Inside a benchtop machine, two upright aluminium walls carry the gantry's rails. Their inner faces need a dark, wipeable facing. Measure y to the rear from the end of the front cover, and z up from the deck.

- The facing lies flat on the wall. A cover ends at y = 0 and runs on above the facing at z = 97, and a rear cover closes the space at y = 687.8.
- The wall has M4 threads at z = 87, at y = 10, 338 and 625.
- The moving head passes about 25 mm from the wall.
- It carries no load beyond cleaning and knocks.
- Left and right walls mirror each other; one part number for both is wanted. 600 a year.

With no load to carry, a flat sheet is enough: 1.2 mm DC01, laser-cut without bends and powder-coated black on both faces. A flat panel can be turned over, so the same piece fits the left and right walls.

The panel runs from y = 0.5 to 686.5 and from z = 0.3 to 96.5. These gaps keep the coated edges from rubbing on deck and covers. Three 4.5 mm holes take M4 button-head screws, which stand out about 2 mm and leave the head its clearance.

The lower edge runs straight at z = 0.3, as nothing on the deck stands in the way there. A step up by 32 mm between y = 85 and 600, with sloping ends, would leave about a quarter of the area bare that the panel should face. The outline is broken by 0.2 mm on both faces, since a cleaning hand runs along it.

The part in OpenSCAD (millimetres):

```openscad
// Wall panel. y and z count from the machine's origin: the brief's y = 0 is y = 115 here, and its z = 0, the deck, is z = 193.

$fn = 96;

CLEAR_M4 = 4.5;
EDGE_BREAK = 0.2;  // on cut edges that a hand or a cable meets
DECK_TOP = 193;
DECK_REAR = 801.5;
COVER_T = 1.2;
BAND_Z = 290;
SKIRT_STEP_Y = 115;
PANEL_SCREWS = [[125, 280], [453, 280], [740, 280]];

eps = 0.01;

front = SKIRT_STEP_Y + 0.5;
rear = DECK_REAR;
foot = DECK_TOP + 0.3;
top = BAND_Z - 0.5;

// Sheet too large for the tumbler is deburred on both faces, all but its screw holes. With an edge of 0 it stays as the laser cuts it.
module sheet(size, t, edge) {
    hull() {
        translate([0, 0, edge - t / 2])
            cube([size.x, size.y, t - 2 * edge]);
        translate([edge, edge, -t / 2])
            cube([size.x - 2 * edge, size.y - 2 * edge, t]);
    }
}

module panel() {
    rotate([90, 0, 90])
        difference() {
            translate([front, foot, 0])
                sheet([rear - front, top - foot], COVER_T, EDGE_BREAK);
            for (p = PANEL_SCREWS)
                translate([p.x, p.y, 0])
                    cylinder(d = CLEAR_M4, h = COVER_T + 2 * eps, center = true);
        }
}

panel();
```
